- Column that carries a robot's cable harness from the base to a point above the shoulder axis.
- Datum: shoulder axis at table level; x right, y back, z up; mm.
- Stands in a pocket of the base at z 133: x ±30.3, y 85.2 to 129.8, corners 7.3. M5 threads at x ±23, y 98 and 122; heads 5 high.
- On top, at z 393.5, a cap 5 thick with an M32 gland on the shoulder axis, reaching 5 below the cap; M3 at (±16.3, 28) and (±15.6, 41).
- Harness 20 across, its free end drawn in from above; a separate cover closes the back.
- The inner arm, z 144 to 181, turns up to 142° either way from straight ahead; beside the column its flank is 43.5 from its centreline.
- Above z 185 the outer arm stays 55 from the shoulder axis, and between y 50 and 129 also 35 from the middle plane.
- Someone leans on the head: 200 N sideways at z 387.5.
- Indoors; 3,000 yearly.

The post has to stand behind the arm and still end over the shoulder axis, so it rises as a column and leans forward into a round head of 23.5 mm radius. I cast it in A356 round a sand core and heat treat it to T6.

The column is a channel 31 mm wide and 42.5 mm deep, open at the back so that a hand can guide the harness. Two bridges, at the foot and at the head, take the cover's screws and close the back there, so the harness has to be drawn through by its free end, before that end gets its connector. Inside it is 24 mm wide, which leaves side walls of 3.5 mm. Its front corners are well rounded, because the arm's flank passes close to them.

The foot is 5 mm thick, so its screw heads end at z = 143, 1 mm below the arm. Short gussets at the back run from the foot up to z = 155. Just above them the 200 N gives 200 × 232.5 = 46,500 N mm, or about 13 MPa. The same push twists the open channel with up to 22 N m; how far it gives has to be tested.

The model, in CadQuery:

```python
"""Post."""

import math
import cadquery as cq

PITCH = {3: 0.5, 4: 0.7, 5: 0.8, 8: 1.25}  # ISO metric coarse
CLEAR = {3: 3.4, 4: 4.5, 5: 5.5, 8: 9}  # ISO 273 medium
STOCK = 1


def polar(radius, angle, centre=(0, 0)):
    return (centre[0] + radius * math.cos(math.radians(angle)), centre[1] + radius * math.sin(math.radians(angle)))


def both_sides(*points, flip=1):
    """Each point and its mirror image; flip is the coordinate that changes sign."""
    return [tuple(side * v if k == flip else v for k, v in enumerate(p)) for p in points for side in (1, -1)]


def slope(degrees):
    return math.tan(math.radians(degrees))


FOOT_Z, FOOT_T, FOOT_HALF, FOOT_FRONT, FOOT_R = 133, 5, 29.5, 86, 6.5  # the post's foot, sunk so that the arm passes over its screws
FOOT_SCREWS = both_sides((23, 98), (23, 122), flip=0)
POST_HALF, POST_FRONT, POST_BACK, POST_TOP, CAP_T = 15.5, 86.5, 129, 398.5, 5
KNEE_Z, KNEE_R, NECK_ANGLE = 326, 40, 10.5  # the front turns into the neck's underside
NOSE_Y, NOSE_R, HEAD_R, HEAD_Z, HEAD_END = -21, 25, 23.5, 382.5, 60
SPINE_Z, SPINE_R, SPINE_ANGLE = 336.5, 77, 35.5  # the seat of the cover turns into its slope
POST_LAYERS = [(0, 0, 0), (4, 0.2, 0.5), (8, 0.6, 1.8), (11, 1.5, 3.8), (13.3, 3, 6.3), (14.8, 5, 9), (15.5, 7, 11.5)]  # x, set-back of front and of nose
DUCT_LAYERS = [(0, 4, 4), (6, 4.3, 4.9), (9.5, 5.4, 7.2), (11.4, 7.2, 10.4), (12, 9.5, 14)]
FLARE_ROWS = [(345, -4, 14), (349, -11, 16.2), (356, -16.5, 16.7), (364, -19.3, 17.2), (370, -20.8, 18), (376, -21.4, 19.7), (382, -21.6, 22.4)]  # z, front, half width
CHEEK_END = (22, 34)
GUSSET_Y, GUSSET_HALF, GUSSET_TOP = 120, 18, 155
CAP_SCREWS = both_sides((16.3, 28), (15.6, 41), flip=0)
POST_SCREW_Z = 148
POST_SCREW_DOWN = 7
SPINE_RUN = (POST_TOP - CAP_T - SPINE_Z) / math.sin(math.radians(SPINE_ANGLE))
SPINE_WAY = cq.Vector(0, -math.cos(math.radians(SPINE_ANGLE)), math.sin(math.radians(SPINE_ANGLE)))
SPINE_OUT = cq.Vector(0, SPINE_WAY.z, -SPINE_WAY.y)
SPINE_TOP = cq.Vector(0, POST_BACK, SPINE_Z) + SPINE_WAY * SPINE_RUN
SPINE = cq.Plane(SPINE_TOP, (-1, 0, 0), SPINE_OUT)  # y runs up the slope


def turned(*profile):
    """A solid of revolution about z, from (radius, z) corners."""
    return cq.Workplane("XZ").polyline(profile).close().revolve(360, (0, 0, 0), (0, 1, 0))


def post_profile(front, nose):
    """The side view, with its front and its nose set back; the back is cut off later."""
    rise, y0, y1 = slope(NECK_ANGLE), POST_FRONT + front, NOSE_Y + nose
    under = lambda y: KNEE_Z + (POST_FRONT - y) * rise + front * math.hypot(1, rise)
    chin, knee = cq.Vector(y1, under(y1), 0), cq.Vector(y0, under(y0), 0)
    corners = [(y0, FOOT_Z - 20, 0), (150, FOOT_Z - 20, 0), (150, POST_TOP + 20, 0), (y1, POST_TOP + 20, 0)]
    wire = cq.Wire.makePolygon([cq.Vector(*c) for c in corners] + [chin, knee], close=True)
    for corner, radius in ((chin, NOSE_R - nose / 2), (knee, KNEE_R + front)):
        vertex = min(wire.Vertices(), key=lambda v: (v.Center() - corner).Length)
        wire = wire.fillet2D(radius, [vertex])
    return wire


def post_loft(layers, ruled=False):
    wires = [post_profile(front, nose).moved(cq.Plane.named("YZ", (x, 0, 0)).location) for x, front, nose in layers]
    side = cq.Solid.makeLoft(wires, ruled)
    return cq.Workplane(obj=side).union(cq.Workplane(obj=side.mirror("YZ")))


def spine_body():
    """All that lies in front of the cover's seat, from the foot's underside to the cap."""
    low, high = FOOT_Z, POST_TOP - CAP_T
    return (
        cq.Workplane("YZ", origin=(-40, 0, 0))
        .polyline([(-40, low), (POST_BACK, low), (POST_BACK, SPINE_Z), (SPINE_TOP.y, high), (-40, high)])
        .close()
        .extrude(80)
        .edges(cq.selectors.NearestToPointSelector((0, POST_BACK, SPINE_Z)))
        .fillet(SPINE_R)
    )


def head_plan(z, inset=0):
    """Round over the shoulder axis, narrowing toward the back."""
    r, lean, end = HEAD_R - inset, 5, HEAD_END - inset / 2
    x, y = polar(r, lean)
    tail = x - (end - y) * slope(lean)
    return (
        cq.Workplane("XY", origin=(0, 0, z))
        .moveTo(-x, y)
        .threePointArc((0, -r), (x, y))
        .lineTo(tail, end)
        .lineTo(-tail, end)
        .close()
        .val()
    )


def flare_section(z, front, half):
    """The cheeks under the head; they slope back into the neck."""
    y, (end, rear) = front + half, CHEEK_END
    return (
        cq.Workplane("XY", origin=(0, 0, z))
        .moveTo(-half, y)
        .threePointArc((0, front), (half, y))
        .lineTo(half - 0.3, end)
        .lineTo(8, rear)
        .lineTo(-8, rear)
        .lineTo(0.3 - half, end)
        .close()
        .val()
    )


def tie_pad(*corners):
    """A side profile (y, z), drawn out to both sides of the middle plane with a draft."""
    return cq.Workplane("YZ").polyline(corners).close().extrude(7.5, taper=3).mirror("YZ", union=True)


def post_room():
    """The cable duct, open to the back and at both ends."""
    # bridges for the cover's screws
    foot_bridge = (
        cq.Workplane("XY")
        .box(40, 6, POST_SCREW_Z + 7 - FOOT_Z + STOCK, centered=(True, False, False))
        .translate((0, POST_BACK - 6, FOOT_Z - STOCK))
    )
    head_bridge = cq.Workplane(SPINE).center(0, 2 - POST_SCREW_DOWN).rect(40, 2 * POST_SCREW_DOWN + 4).extrude(-7)
    return (
        post_loft(DUCT_LAYERS, ruled=True)
        .union(turned((0, 366), (9, 366), (17, HEAD_Z + 2), (17, POST_TOP + 20), (0, POST_TOP + 20)))
        .cut(foot_bridge)
        .cut(head_bridge)
    )


def post_outside():
    flare = cq.Solid.makeLoft([flare_section(*row) for row in FLARE_ROWS])
    head = cq.Solid.makeLoft([head_plan(z, inset) for z, inset in ((HEAD_Z - 3, 3.6), (HEAD_Z, 0), (POST_TOP, 0))], True)
    foot = (
        cq.Workplane("XY")
        .box(2 * FOOT_HALF, POST_BACK - FOOT_FRONT, FOOT_T + 2 * STOCK, centered=(True, False, False))
        .edges("|Z")
        .fillet(FOOT_R)
        .translate((0, FOOT_FRONT, FOOT_Z - 2 * STOCK))
    )
    gusset = both_sides((POST_HALF - 0.5, GUSSET_TOP), (GUSSET_HALF, FOOT_Z + FOOT_T - 1), flip=0)
    gussets = (
        cq.Workplane("XZ", origin=(0, GUSSET_Y, 0))
        .polyline([gusset[k] for k in (0, 1, 3, 2)])
        .close()
        .extrude(-(POST_BACK + 1 - GUSSET_Y))
    )
    y0, y1 = POST_FRONT - 4.3, POST_FRONT + 3
    return (
        post_loft(POST_LAYERS)
        .union(cq.Workplane(obj=flare))
        .union(cq.Workplane(obj=head))
        .union(tie_pad((y0, 212), (y1, 212), (y1, 248), (y0, 248)))  # pads for the user's ties
        .union(tie_pad((43, 331), (67, 323.5), (69, 330), (45, 336)))
        .union(foot)
        .union(gussets)
        .intersect(spine_body())
    )


post = post_outside().cut(post_room())

# foot screws
post = post.cut(
    cq.Workplane("XY", origin=(0, 0, FOOT_Z)).pushPoints(FOOT_SCREWS).circle(CLEAR[5] / 2).extrude(FOOT_T + 0.5)
)

# tapped holes for the cap; they end in the drill's point
core, deep = (3 - PITCH[3]) / 2, 6 + 1.6 * PITCH[3]
tap = turned((0, 0.01), (1.5, 0.01), (1.5, -6), (core, -6), (core, -deep), (0, -deep - core * slope(20)))
for x, y in CAP_SCREWS:
    post = post.cut(tap.translate((x, y, POST_TOP - CAP_T)))

# cover screws, tapped through the bridges
post = post.cut(cq.Workplane("XZ", origin=(0, POST_BACK, POST_SCREW_Z)).circle(2).extrude(6))
post = post.cut(cq.Workplane(SPINE).center(0, -POST_SCREW_DOWN).circle(2).extrude(-7))

result = post
```
